A plastic cap closes the end of a robot joint, over its electronics. The joint must be dust- and splash-proof to IP54.
- The housing's rim is a tube end, 120 mm outside and 112 mm inside, cut by a plane that leans 25° from square.
- The cap's edge runs parallel to that rim, 1.4 mm away when its three M3 screws are tight.
- The cap is painted plastic and the rim is a machined casting, so neither is perfectly flat, and the screws stand well inside the rim.
- The seal must stay in place when the cap is taken off for service.
- It may not stand out past the housing.
- 1,500 a year.

Three screws can't press a hard gasket evenly all round a plastic cap, so I choose soft closed-cell foam. It is 2 mm thick and squeezed to 1.4 mm, which is 30%. That takes up waviness in both faces at a low force.

The slanted cut turns the round rim into an oval. Along the slope its sizes grow by 1 / cos 25° = 1.10. The gasket is therefore 130.9 × 118.6 mm outside and 123.6 × 112 mm inside. It stays 0.7 mm inside the housing's outline and covers the rest of the rim's width, 3.3 mm of its 4 mm.

A flat oval ring with no holes can be cut from sheet on a steel-rule die. It is glued to the rim, so it stays put when the cap comes off.

The 0.7 mm at the outline is there for this process. The die cuts soft foam to about ±0.25 mm a side, gluing by hand can shift it as much again, and the squeeze bulges it by about 0.1 mm. Together that is 0.6 mm. A gasket only 0.1 mm inside the outline could stand out 0.5 mm past the housing; this one stays at least 0.1 mm inside.

The part in CadQuery (millimetres):

```python
"""Large cap gasket."""

from math import cos, radians
import cadquery as cq

r, wall = 60, 4
SLANT = 25  # of the seam between housing and cap
GASKET_INSET = 0.7  # off the radius: room for the die's spread, gluing by hand and the foam's bulge
GASKET_T = 2  # closed-cell foam
room_r = r - wall

outer, inner = [(y / cos(radians(SLANT)), y) for y in (r - GASKET_INSET, room_r)]

result = cq.Workplane("XY").ellipse(*outer).ellipse(*inner).extrude(GASKET_T)
```
